Eight song cams, each 0.61 mm thick with a 5 mm bore, ride as one stack on a 2.96 mm steel shaft and are lifted in three steps of 0.61 mm; this part carries them. Taking its lifting face at the lowest position as datum, the cams must start 2.05 mm above it. The lifting crown runs round an axis 11.25 mm away, between radii of 7.3 and 8.2 mm, and a coil spring 3.6 mm across pushes the stack down with up to 0.9 N from a wheel 9.15 mm above the datum. That spring works between 4.4 and 2.6 mm long. A dozen a year are wanted, for oiled indoor clockwork.

The crown comes no nearer to the shaft than 11.25 - 8.2 = 3.05 mm, so the sleeve needs a flange to reach it. A radius of 4 mm covers the crown's whole width, and 0.5 mm of thickness carries 0.9 N with ease. A 5.7 mm neck rises from the flange and ends in a shoulder at 2.05 mm, on which the cams stand. Their seat is 4.97 mm across, which leaves a thin gap for solder, and 4.88 mm long, for exactly eight cams.

The spring wouldn't fit between the top cam and the wheel, so it goes inside. A 3.9 mm well starts 4.75 mm up, which gives the spring its 4.4 mm, and still leaves a 0.5 mm wall under the cams. Below the well, 4.75 mm of 3 mm bore guide the sleeve on the shaft. Brass runs well on steel, and C360 lets me turn, ream and counterbore it in one chucking, so all diameters are true to each other.

The model, in FreeCAD:

```python
"""Sleeve, about the shaft's axis. Z = 0 lies 3.75 mm below the lifting face."""

import FreeCAD as App
import Part
from FreeCAD import Vector

BASE_H = 1.1
PLATE_T = 1.2
PILLAR_H = 11.5
Z0 = BASE_H + PLATE_T
Z1 = Z0 + PILLAR_H
CAM_T = 0.61
CAM_BORE = 5
CAMS_AT = 5.8
SLEEVE_BORE = 3
SPRING_WELL = 3.9
WELL_FLOOR = CAMS_AT + 2.7
SNAIL_LOW = 3.75
SLEEVE_FLANGE = 4
SLEEVE = [(2 * SLEEVE_FLANGE, SNAIL_LOW, SNAIL_LOW + 0.5), (5.7, SNAIL_LOW + 0.5, CAMS_AT), (CAM_BORE - 0.03, CAMS_AT, CAMS_AT + 8 * CAM_T)]


def rod(d, z0, z1):
    return Part.makeCylinder(d / 2, z1 - z0, Vector(0, 0, z0))


def shaft(steps):
    """A stepped shaft about Z."""
    rods = [rod(d, z0, z1) for d, z0, z1 in steps]
    return rods[0].multiFuse(rods[1:]).removeSplitter()


sleeve = shaft(SLEEVE)
sleeve = sleeve.cut(rod(SLEEVE_BORE, 0, Z1))
sleeve = sleeve.cut(rod(SPRING_WELL, WELL_FLOOR, Z1))

result = sleeve
Part.show(result)
```
